A crank pin in a toy robot's chest has to swing each arm. This part turns in the shoulder, follows the pin and carries the arm. Datum: the shoulder axis; x outward from the robot's middle.

- Body: a split bearing, bore 10.2, from x 30.1 to 35.
- Crank: axis 13 below, throw 3.5, pin 5.2 across, ending at x 20.9. A leg part moves inside x 18.4.
- Assembly peg: 4.6 across, on the axis, up to x 35.
- Arm: bore 8.8, floor from x 44.7 to 46.5 with a 5.55 hole. A spring presses it on with 16 N, under a washer seated at x 51.5 and a 2.6 x 8 screw.
- The arm slips by hand at 26 mN m.
- The arm is pulled outward with 70 N for ten seconds.
- 80 swings a minute; 200,000 a year.

The pin comes within 9.5 of the axis and goes out to 16.5, so it needs an open fork. The tines reach 18 down and are 5.45 apart. They stand on the end of a neck that stops at x 21.2, just beyond the pin's tip, so the pin can pass in front of it at the top of its stroke. When the arm slips, the pin pushes with at most 26/9.5 = 2.7 N.

I chose moulded acetal because it runs in the shoulder and on the pin without bushes.

A 15 mm flange inside the 10.2 bearing takes the 70 N pull. Outside, the 10 mm journal steps down to an 8.6 stub for the arm. A 5.2 tip then reaches x 51.5. The washer seats on that tip, so the spring's length doesn't depend on how hard the screw is driven. The hollow core fits over the assembly peg and keeps the walls even.

The part in CadQuery (millimetres):

```python
"""Shoulder rocker."""

import math
import cadquery as cq

SIDES = (1, -1)
LIMB_WALL = 1.8
SHELL_DRAFT = 1
PIN_DRAFT = 0.6
RUN = 0.2
CRANK_PIN = (5.2, 20.9)
ROCKER_PLATE, ROCKER_FLANGE = (27.2, 29.9), 15
ROCKER_JOURNAL, ROCKER_STUB = (10, 35.2), (8.6, 44.7)  # diameter, end
ROCKER_CORE = (4.8, 42.7)  # diameter, end
FORK_X, FORK_Z, FORK_TINE = (18.6, 21.2), (-18, -9.9, -7.5), 1.6
ARM_PILOT = 2.1
ROCKER_TIP = 5.2
ARM_SPRING = dict(wire=0.7, outer=6.9, active_coils=3, free_length=9.6, fitted_length=5)  # 16 N: the arm slips at 26 mN m and weighs 4
ARM_SEAT = ROCKER_STUB[1] + LIMB_WALL
ROCKER_END = ARM_SEAT + ARM_SPRING["fitted_length"]


def lean(depth, draft):
    return depth * math.tan(math.radians(draft))


def turned(rows):
    """Rows (radius, height) revolved about the x axis."""
    return cq.Workplane("XY").polyline([(x, r) for r, x in rows]).close().revolve(360, (0, 0), (1, 0))


def post(d, tip, root, draft=PIN_DRAFT):
    """A boss, or the core pin of a hole: d across at height tip, thicker toward root."""
    return turned([(0, tip), (d / 2, tip), (d / 2 + lean(abs(root - tip), draft), root), (0, root)])


def pilot(mouth, bottom, d):
    """The core pin of a tapping screw's hole; it has the pilot size at its mouth."""
    way = math.copysign(1, bottom - mouth)
    return post(d + 0.04 - 2 * lean(abs(bottom - mouth), PIN_DRAFT), bottom, mouth - way)


def make_rocker():
    """Turns in the torso's side. Its fork follows the guide crank's pin, and its stub carries the arm."""
    inner, outer = ROCKER_PLATE
    journal, journal_end = ROCKER_JOURNAL
    stub, stub_end = ROCKER_STUB
    (tines, back), (low, knee, high) = FORK_X, FORK_Z
    gap = (CRANK_PIN[0] + RUN + 0.05) / 2
    half = gap + FORK_TINE

    rocker = turned([(0, inner), (ROCKER_FLANGE / 2, inner), (ROCKER_FLANGE / 2, outer - 0.7), (journal / 2 + 1, outer), (journal / 2, outer),
                     (journal / 2 - lean(journal_end - outer, PIN_DRAFT), journal_end), (stub / 2 + lean(stub_end - journal_end, PIN_DRAFT), journal_end),
                     (stub / 2, stub_end - 0.3), (stub / 2 - 0.3, stub_end), (0, stub_end)])
    tip = post(ROCKER_TIP, ROCKER_END, stub_end)
    plate = (
        cq.Workplane("YZ", origin=(inner, 0, 0))
        .center(0, knee / 2)
        .rect(2 * half, -knee)
        .extrude(outer - inner)
    )
    less = lean(inner - back, SHELL_DRAFT)
    neck = (
        cq.Workplane("YZ", origin=(inner, 0, (knee + high) / 2))
        .rect(2 * half, high - knee)
        .workplane(offset=back - inner)
        .center(0, -less)
        .rect(2 * (half - less), high - knee)
        .loft(combine=True)
    )
    fork = (
        cq.Workplane("YZ", origin=(tines, 0, 0))
        .pushPoints([(side * (gap + half - 0.1) / 2, (low + high - 0.1) / 2) for side in SIDES])
        .rect(half - 0.1 - gap, high - 0.1 - low)
        .extrude(back - tines)
    )
    return (
        rocker.union(tip)
        .union(plate)
        .union(neck)
        .union(fork)
        .cut(post(ROCKER_CORE[0], ROCKER_CORE[1], inner - 1))
        .cut(pilot(ROCKER_END, ROCKER_CORE[1] - 0.5, ARM_PILOT))
    )


result = make_rocker()
```
